Three of these hang a 38 g camera gimbal from its airframe and keep propeller vibration away from it. Heights are from the damper's foot.

1. Below: a flat plate. A brass M1.4 insert is bonded in, 1.5 mm long, with a 2.5 mm shank and a 3.3 × 0.5 mm flange at its top; 0.4 mm of it stands out under the foot, into a recess in the plate, 2.6 mm across and 0.4 mm deep. The screw's tip reaches 1.3 mm up.
2. Above: a bracket 0.6 mm thick, its underside 3.6 mm up, with a 3.9 mm hole narrowed by flats 2.6 mm apart. The damper goes in from below, by hand.
3. A flat key, 0.5 mm thick, with a 1.6 mm neck between a 2.4 mm head and a barbed tip of 2.2 mm, is pushed through just above the bracket, across the flats, and locks it.
4. Pull: 1.5 N in flight, 9.2 N when somebody forces the camera.
5. 4,500 a year.

It must be soft between plate and bracket, yet pull through a narrow hole by hand. Silicone, pressed in a mould round the primed insert, does both.

The soft part is two round beads, 4.75 mm across, each 1.8 mm high, with a 3.7 mm waist. A 1.4 mm hollow runs up to 2.7 mm, which softens them and clears the screw's tip. The upper bead is wider than the hole, so the bracket stops on it.

Above it a block of 3.8 mm, flattened to 2.5 mm, fills the hole and can't turn. The key's slot is 0.45 mm high, so the 0.5 mm key is gripped. Beside the slot about 4.7 mm² remain: 9.2 / 4.7 = 2 MPa at the hand load, to be tested for tearing.

A tapered tail rises to 10.7 mm and ends in a grip for the fingers. An eye through it lets it stretch and thin as it is pulled.

The model, in CadQuery:

```python
"""Damper."""

import math

import cadquery as cq

SCREW_D = 1.4
INSERT_D = 2.5
INSERT_L = 1.5
INSERT_FLANGE = (3.3, 0.5)
INSERT_SUNK = 0.4
BEAD_D, WAIST_D, BEAD_H, BELLOWS_TOP = 4.75, 3.7, 1.8, 2.7
BLOCK_D, BLOCK_T, BLOCK_TOP, BLOCK_BLEND = 3.8, 2.5, 5.5, 1
KEY_SLOT_W, KEY_SLOT_H, KEY_SLOT_Z = 1.6, 0.45, 4.45
TAIL_FOOT, TAIL_TIP, TAIL_TOP, TAIL_R = (1.7, 2.7), (1.5, 2), 9.6, 0.4
EYE_FOOT, EYE_TIP, EYE_TOP = 1.2, 0.45, 8.4
GRIP_L, GRIP_FLARE, GRIP_EDGE, DAMPER_H = 3, 0.6, 0.15, 10.7


def section(*corners):
    """The half section of a round piece, as (diameter, z)."""
    return cq.Workplane("XZ").polyline([(d / 2, z) for d, z in corners]).close()


def rounded(size, z):
    """A cross section of the tail at height z."""
    return cq.Sketch().rect(*size).vertices().fillet(TAIL_R).moved(cq.Location((0, 0, z)))


def make_insert():
    """Its flange is bonded in the damper's lower bead, and its shank stands out as a pilot."""
    flange_d, flange_t = INSERT_FLANGE
    top = INSERT_L - INSERT_SUNK
    return section(
        (SCREW_D, -INSERT_SUNK), (INSERT_D - 0.2, -INSERT_SUNK), (INSERT_D, 0.1 - INSERT_SUNK), (INSERT_D, top - flange_t),
        (flange_d, top - flange_t), (flange_d, top), (SCREW_D, top),
    ).revolve(360, (0, 0, 0), (0, 1, 0))


def damper_body():
    """The damper before its insert and hollow."""
    # The blend touches the upper bead's arc and the side of the block
    bulge = (BEAD_D - WAIST_D) / 2
    bead_r = ((BEAD_H / 2) ** 2 + bulge**2) / (2 * bulge)
    bead_x = BEAD_D / 2 - bead_r
    run = BLOCK_D / 2 + BLOCK_BLEND - bead_x
    rise = math.sqrt((bead_r + BLOCK_BLEND) ** 2 - run**2)
    t = bead_r / (bead_r + BLOCK_BLEND)
    damper = (
        cq.Workplane("XZ")
        .moveTo(0, 0)
        .lineTo(WAIST_D / 2, 0)
        .threePointArc((BEAD_D / 2, 0.5 * BEAD_H), (WAIST_D / 2, BEAD_H))
        .threePointArc((BEAD_D / 2, 1.5 * BEAD_H), (bead_x + t * run, 1.5 * BEAD_H + t * rise))
        .tangentArcPoint((BLOCK_D / 2, 1.5 * BEAD_H + rise), relative=False)
        .lineTo(BLOCK_D / 2, BLOCK_TOP)
        .lineTo(0, BLOCK_TOP)
        .close()
        .revolve(360, (0, 0, 0), (0, 1, 0))
    )
    sides = (
        cq.Workplane("XY", origin=(0, 0, 2 * BEAD_H))
        .pushPoints([(s * (BLOCK_T + BEAD_D) / 2, 0) for s in (-1, 1)])
        .box(BEAD_D, BEAD_D, BLOCK_TOP, centered=(True, True, False))
    )
    damper = damper.cut(sides)

    # Pull tail and its grip
    tail = (
        cq.Workplane("XY")
        .placeSketch(rounded(TAIL_FOOT, BLOCK_TOP), rounded(TAIL_TIP, TAIL_TOP))
        .loft(ruled=True)
    )
    grip_size = (GRIP_L, TAIL_TIP[1])
    grip = (
        cq.Workplane("XY")
        .placeSketch(
            rounded(TAIL_TIP, TAIL_TOP),
            rounded(grip_size, TAIL_TOP + GRIP_FLARE),
            rounded(grip_size, DAMPER_H),
        )
        .loft(ruled=True)
    )
    damper = damper.union(tail).union(grip).faces(">Z").edges().fillet(GRIP_EDGE)

    # The eye lets the tail stretch; the slot takes the key
    eye = (
        cq.Workplane("YZ")
        .polyline([(-EYE_FOOT / 2, BLOCK_TOP), (EYE_FOOT / 2, BLOCK_TOP), (EYE_TIP / 2, EYE_TOP), (-EYE_TIP / 2, EYE_TOP)])
        .close()
        .extrude(BEAD_D, both=True)
        .edges("|X")
        .edges(">Z")
        .fillet(0.2)
    )
    key_slot = cq.Workplane("XY", origin=(0, 0, KEY_SLOT_Z)).box(2 * BEAD_D, KEY_SLOT_W, KEY_SLOT_H)
    return damper.cut(eye).cut(key_slot)


result = (
    damper_body()
    .cut(make_insert())
    .cut(cq.Workplane("XY").circle(SCREW_D / 2).extrude(BELLOWS_TOP))
)
```
